- Closes the underside of a 106 g quadcopter and forms the battery's bay. The craft's feet end at z 0; x, y count from the rotors' middle, nose to -y.
- Frame: flat underside at z 21.5, body 29.6 wide there. Two rails under it, x ±12.25 to ±13.5, y -13 to 50, 2 deep, guide the battery and locate this cover from inside. Four 1.7 x 10 screws from below at (±17.2, ±45), heads at z 19.5.
- Battery: 24 wide, slides in from the tail; underside z 7, front stops at y -17. Its lower corners are cut away beyond x ±10.4, 1.5 high; it must not enter upside down.
- Its sprung latch barb is 16 wide, 0.9 deep, y 41.5 to 46; a fingertip lifts it.
- Downward camera: 6 x 6 body, lens 4.2 across, at (0, -22.4).
- Keep clear ahead of y -28, 21.6 wide, for a tilting camera.
- In a level fall of 1.5 m the motor seats may sag 1 mm, no more.
- The cell gets warm.
- 200,000 a year.

A 1 mm ABS tub, injection moulded, has its floor between z 6 and 7. It is open at the top, where the mould's core lifts out, and at the tail, where the battery enters.

Four skids, 1.5 x 9 mm, reach down to z -2. The craft stands on them, with the ends of its feet 2 mm off the ground. Stopping a fall of 1.5 m at 500 g, or 520 N on this craft, takes 1500 / 500 = 3 mm, in which the belly gives. In a level landing the feet touch after 2 mm, so the motor seats sag by the last 3 - 2 = 1 mm, which is all they may. Skids that ended at z 1 would meet the ground only after the feet had given 1 mm; the seats would then sag on with the belly, to about 4 mm, 3 mm too much.

A fence 6 mm high stops the battery at y -17. Two rails, 1.25 mm high and 12 mm long, stand at the mouth in the battery's cut corners; an inverted battery runs into them. The latch drops into a window of 17.8 x 9 mm, with 0.4 mm of play behind the barb and 4 mm in front for a fingertip. At 0.9 mm deep, the barb stays within the floor's thickness.

Nine vents of 5 x 15 mm let heat out under the cell. The small camera sits in a 6.2 mm pocket over a 4.6 mm hole. Screw ears are 2 mm thick.

The model, in FreeCAD:

```python
"""Belly cover."""

import math
import FreeCAD as App
import Part
from FreeCAD import Vector

WALL = 1
DRAFT = 1
CLEAR_D = 2
ROTOR_X = 46.5
SEAM_Z = 26
TRAY_Z = 21.5
HULL_X = 15
NOSE_Y, CHEEK_Y, TIP_X = -54.6, -50, 11.4
TAIL_Y = 51.5
NOTCH_X = 10.8
BELLY_Z, BELLY_LEAN, BELLY_R = 6, 2.5, 3
CHIN_Y, CHIN_R = -26.8, 30  # the arc under the nose
BULKHEAD_Y = -28  # back of the camera's recess
SKID_X, SKID_Y, SKID_W, SKID_L, SKID_TIP = 10.4, (-18, 33), 1.5, 9, -2  # the skids land 2 ahead of the feet, which end at z 0
LONG_SCREWS = [(sx * 17.2, sy * 45) for sx in (1, -1) for sy in (1, -1)]
EAR_T = 2
EAR_R = 2.6
FLOW_Y, FLOW_W, FLOW_LENS = -22.4, 6, 4.2
PACK_Y = -17
PACK_PLAY = 0.25
KEY_X = 10.4
KEY_H = 1.5
KEY_L = 12
TONGUE_W = 16
BARB_Y = (58.5, 63)
LATCH_PLAY = 0.4
LATCH_WINDOW = 9


def tan(angle):
    return math.tan(math.radians(angle))


def rectangle(x0, x1, y0, y1, z, corner=0):
    """A level rectangular wire, with rounded corners if asked."""
    if not corner:
        return Part.makePolygon([Vector(x, y, z) for x, y in ((x0, y0), (x1, y0), (x1, y1), (x0, y1), (x0, y0))])
    centres = [
        (x1 - corner, y1 - corner),
        (x0 + corner, y1 - corner),
        (x0 + corner, y0 + corner),
        (x1 - corner, y0 + corner),
    ]
    arcs = [Part.makeCircle(corner, Vector(x, y, z), Vector(0, 0, 1), 90 * i, 90 * i + 90) for i, (x, y) in enumerate(centres)]
    edges = []
    for arc, following in zip(arcs, arcs[1:] + arcs[:1]):
        edges += [arc, Part.makeLine(arc.Vertexes[-1].Point, following.Vertexes[0].Point)]
    return Part.Wire(edges)


def pad(x0, x1, y0, y1, root, tip, draft=DRAFT, corner=0):
    """A drafted rib, pad or pocket along z, x0 to x1 and y0 to y1 at its root."""
    x0, x1 = sorted((x0, x1))
    y0, y1 = sorted((y0, y1))
    d = abs(tip - root) * tan(draft)
    base = rectangle(x0, x1, y0, y1, root, corner)
    end = rectangle(x0 + d, x1 - d, y0 + d, y1 - d, tip, corner - d if corner else 0)
    return Part.makeLoft([base, end], True, True)


def window(x, y, width, length, corner):
    """A rounded opening through the floor, centred on x and y."""
    wire = rectangle(x - width / 2, x + width / 2, y - length / 2, y + length / 2, BELLY_Z, corner)
    return Part.Face(wire).extrude(Vector(0, 0, WALL))


def nose_and_tail():
    """What the cheeks' facets and the tail's face leave below the seam."""
    lean = (CHEEK_Y - NOSE_Y) / (HULL_X - TIP_X)

    def outline(rise):
        nose = NOSE_Y + 0.05 + rise * tan(BELLY_LEAN)
        tail = TAIL_Y - rise * tan(BELLY_LEAN)
        half = [(TIP_X, nose), (ROTOR_X, nose + (ROTOR_X - TIP_X) * lean), (ROTOR_X, tail)]
        points = [Vector(x, y, SEAM_Z - rise) for x, y in half + [(-x, y) for x, y in half[::-1]]]
        return Part.makePolygon(points + points[:1])

    return Part.makeLoft([outline(0), outline(SEAM_Z)], True, True)


def hull(inset=0):
    """The body below the seam, before its nose and tail are trimmed; with an inset, the room inside it."""
    top, low, tail, r = SEAM_Z + 2, BELLY_Z + inset, TAIL_Y + 30, CHIN_R - inset
    centre_z = BELLY_Z + CHIN_R

    def half(z):
        return HULL_X - inset - (SEAM_Z - z) * tan(BELLY_LEAN)

    x = -2 * HULL_X
    nose = Vector(x, CHIN_Y - math.sqrt(r ** 2 - (centre_z - top) ** 2), top)
    middle = Vector(x, CHIN_Y - r * math.sqrt(0.5), centre_z - r * math.sqrt(0.5))
    chin = Vector(x, CHIN_Y, low)
    arc = Part.Arc(nose, middle, chin).toShape()
    rest = Part.makePolygon([chin, Vector(x, tail, low), Vector(x, tail, top), nose])
    side = Part.Face(Part.Wire([arc] + rest.Edges)).extrude(Vector(4 * HULL_X, 0, 0))

    y = -2 * tail
    section = Part.makePolygon([
        Vector(-half(0), y, 0),
        Vector(half(0), y, 0),
        Vector(half(2 * top), y, 2 * top),
        Vector(-half(2 * top), y, 2 * top),
        Vector(-half(0), y, 0),
    ])
    body = side.common(Part.Face(section).extrude(Vector(0, 4 * tail, 0)))
    edges = [
        e for e in body.Edges
        if abs(e.CenterOfMass.x) > NOTCH_X and e.CenterOfMass.z < SEAM_Z and e.CenterOfMass.y < tail - 1
    ]
    return body.makeFillet(BELLY_R - inset, edges)


def notch(back, root, tip, corner=2):
    """The camera's recess, NOTCH_X to each side at the height tip."""
    more = abs(tip - root) * tan(DRAFT / 2)
    return pad(-NOTCH_X - more, NOTCH_X + more, NOSE_Y - 25, back + more, root, tip, DRAFT / 2, corner)


def make_belly_cover():
    floor = BELLY_Z + WALL
    below_tray = Part.makeBox(4 * ROTOR_X, 4 * ROTOR_X, TRAY_Z, Vector(-2 * ROTOR_X, -2 * ROTOR_X, 0))
    cover = hull().common(nose_and_tail()).common(below_tray)

    ears = []
    for x, y in LONG_SCREWS:  # ears
        ears.append(Part.makeBox(3, 2 * EAR_R, EAR_T, Vector(min(x, x - math.copysign(3, x)), y - EAR_R, TRAY_Z - EAR_T)))
        ears.append(Part.makeCylinder(EAR_R, EAR_T, Vector(x, y, TRAY_Z - EAR_T)))
    cover = cover.multiFuse(ears).removeSplitter()

    bulkhead = pad(-2 * HULL_X, 2 * HULL_X, BULKHEAD_Y - 0.01, BULKHEAD_Y + WALL + 0.2, BELLY_Z, TRAY_Z + 1, DRAFT / 2)
    cover = cover.cut(hull(WALL).cut(bulkhead))
    cover = cover.cut(notch(BULKHEAD_Y - 0.1, BELLY_Z - 1, TRAY_Z + 1, 1)).removeSplitter()

    inner = hull(WALL / 2)
    # The fence stops the battery, and keeps the loop of the flow camera's lead out of its way
    fence = pad(-HULL_X, HULL_X, PACK_Y - 1.1, PACK_Y, floor - 0.4, floor + 6, DRAFT / 2)
    cover = cover.fuse(fence.common(inner))
    for s in (1, -1):
        key = pad(s * (KEY_X + PACK_PLAY), s * HULL_X, TAIL_Y - 1.2 - KEY_L, TAIL_Y - 1.2, floor - 0.4, floor + KEY_H - PACK_PLAY, DRAFT / 2)
        cover = cover.fuse(key.common(inner))
        for y in SKID_Y:
            cover = cover.fuse(pad(s * (SKID_X - SKID_W / 2), s * (SKID_X + SKID_W / 2), y - SKID_L / 2, y + SKID_L / 2, BELLY_Z + 0.3, SKID_TIP, corner=0.6))
    cover = cover.removeSplitter()

    # pocket for the flow camera
    outer_w, inner_w = FLOW_W + 2.2, FLOW_W + 0.2
    y0, y1 = BULKHEAD_Y + 1 - 0.7, PACK_Y - 1.1 + 0.7
    pocket = Part.makeBox(outer_w, y1 - y0, 2, Vector(-outer_w / 2, y0, floor))
    pocket = pocket.cut(Part.makeBox(inner_w, inner_w, 2, Vector(-inner_w / 2, FLOW_Y - inner_w / 2, floor)))
    cover = cover.fuse(pocket).removeSplitter()

    openings = [Part.makeCylinder(FLOW_LENS / 2 + 0.2, WALL, Vector(0, FLOW_Y, BELLY_Z))]
    for i in (-1, 0, 1):  # vents
        for j in (-1, 0, 1):
            openings.append(window(i * 6.2, PACK_Y + 27.5 + j * 16.5, 5, 15, 1.5))
    # window for the battery's latch
    openings.append(window(0, PACK_Y + BARB_Y[1] + LATCH_PLAY - LATCH_WINDOW / 2, TONGUE_W + 1.8, LATCH_WINDOW, 0.6))
    for x, y in LONG_SCREWS:
        openings.append(Part.makeCylinder(CLEAR_D / 2, EAR_T, Vector(x, y, TRAY_Z - EAR_T)))
    for opening in openings:
        cover = cover.cut(opening)
    return cover.removeSplitter()


result = make_belly_cover()
Part.show(result)
```
